- 40,000 a year, two in each pneumatic gripper, one either side of the piston rod.
- Job: turn the rod's 9.45 mm stroke into 3.15 mm of jaw travel at right angles, at a constant ratio.
- Datum: the pivot, a fixed hardened pin 2 mm across.
- Rod side: a straight seat 2.5 mm high and 3.2 mm thick, 8.5 to 11.5 mm inward of the pivot. It moves 4.7 mm above and below pivot height.
- Jaw side: a straight-walled pocket 3.1 mm wide, open downward, from 2.4 to 5.1 mm above the pivot. It moves 1.6 mm to either side.
- Room: a slot 3.4 mm wide. Its floor is 5.7 mm below the pivot, deeper under the rod; a cover stands 2.7 mm outward, but only up to 1.6 mm above the pivot. The jaw's underside, 2.4 mm up, is hollowed over the inner arm.
- Load from the rod at 8 bar: 31 N up or 28 N down. Greased at assembly.

A constant 3:1 ratio needs two arms at right angles with round noses in the straight seats. Arms of 10.2 and 3.4 mm do it with a swing of 27.6° to each side: 2 × 3.4 × sin 27.6° = 3.15 mm.

The shape is one flat outline, 3.3 mm thick, so it can be pressed from powder in one level and sintered. The bore is then reamed to 2.02 mm and the sides are ground after hardening. Being alike on both faces, the same piece serves left and right.

The noses, 2.4 and 3 mm across, stay as sintered. The 0.1 mm of play in each seat absorbs their spread.

The long arm tapers from 3 mm at the pivot to 1.1 mm at the nose. Its highest stress is about 70 MPa, where it is 2.2 mm wide. The 4.4 mm hub passes under the jaw with 0.2 mm to spare.

The model, in CadQuery:

```python
"""Lever. Origin on the pivot. Flat and alike on both sides, so that it serves either jaw."""

import cadquery as cq

LONG_ARM = 10.2
SHORT_ARM = 3.4
LEVER_T = 3.3
LEVER_HUB_D = 4.4
SHORT_NOSE_D = 3
LONG_NOSE_D = 2.4
ARM_ROOT_W = 3
ARM_TIP_W = 1.1
LEVER_BLEND_R = 0.5
LEVER_BORE_D = 2.02
PIN_LEAD = 0.3  # chamfer at both ends of the bore, to lead the pin in


def lever_body():
    """Hub, short arm (+y) and long arm (-x), each arm with a round nose."""
    arm = [
        (0, ARM_ROOT_W / 2),
        (-LONG_ARM, ARM_TIP_W / 2),
        (-LONG_ARM, -ARM_TIP_W / 2),
        (0, -ARM_ROOT_W / 2),
    ]
    return (
        cq.Workplane("XY")
        .circle(LEVER_HUB_D / 2)
        .extrude(LEVER_T)
        .union(cq.Workplane("XY").center(0, SHORT_ARM).circle(SHORT_NOSE_D / 2).extrude(LEVER_T))
        .union(cq.Workplane("XY").polyline(arm).close().extrude(LEVER_T))
        .union(cq.Workplane("XY").center(-LONG_ARM, 0).circle(LONG_NOSE_D / 2).extrude(LEVER_T))
        .edges("|Z")
        .filter(lambda e: ARM_TIP_W / 2 < abs(e.Center().y) < LEVER_HUB_D / 2)
        .fillet(LEVER_BLEND_R)
    )


lever = (
    lever_body()
    .faces(">Z")
    .workplane(origin=(0, 0, 0))
    .hole(LEVER_BORE_D)
    .edges("%CIRCLE")
    .filter(lambda e: e.IsClosed())
    .chamfer(PIN_LEAD)
)

result = lever
```
